- Locks an adjusting screw that sets the side play of a saw blade. It is loosened and tightened on site, with wet gloves.
- Datum: the flat seat on an aluminium die casting, heights measured upward.
- Screw: M6 set screw, its top 12 mm above the seat, turned with a 3 mm hex key while the nut is slack.
- Below the seat the casting has a boss about 12 mm across round the screw; beyond that it is only 3 mm thick.
- The seat lies in a recess of 9.7 mm radius, about 5 mm deep.
- The screw carries about 75 N.
- Slurry and vibration.
- Quantity: 6,000 a year.

Gloved fingers need something to hold above the recess, and the key has to reach the screw with the nut in place. So this is a tall round nut, 17 mm across and 14 mm high, threaded right through. About 9 mm of it stands clear of the recess, and the screw's socket lies 2 mm below its top, open to the key.

The 17 mm body leaves more than 1 mm to the recess all round. It stands on a foot 11 mm across and 3 mm high. The foot is narrower than the boss below, so the clamping force goes into the boss and not into the thin wall beside it.

Stainless 303 cuts freely and stands the slurry. The nut is turned, knurled (not drawn) and tapped on the bar in one go, with its edges chamfered for the hand.

The model, in CadQuery:

```python
"""Lock nut."""

import cadquery as cq

LOCK_NUT_D = 17
LOCK_NUT_H = 14


def turned(profile):
    """A solid of revolution about z through points (diameter, z)."""
    return (
        cq.Workplane("XZ")
        .polyline([(d / 2, z) for d, z in profile])
        .close()
        .revolve(360, (0, 0, 0), (0, 1, 0))
    )


LOCK_NUT_PROFILE = [(11, 0), (11, 3), (LOCK_NUT_D - 1, 3), (LOCK_NUT_D, 3.5), (LOCK_NUT_D, LOCK_NUT_H - 1), (LOCK_NUT_D - 2, LOCK_NUT_H)]

result = turned([(6, 0), *LOCK_NUT_PROFILE, (6, LOCK_NUT_H)])
```
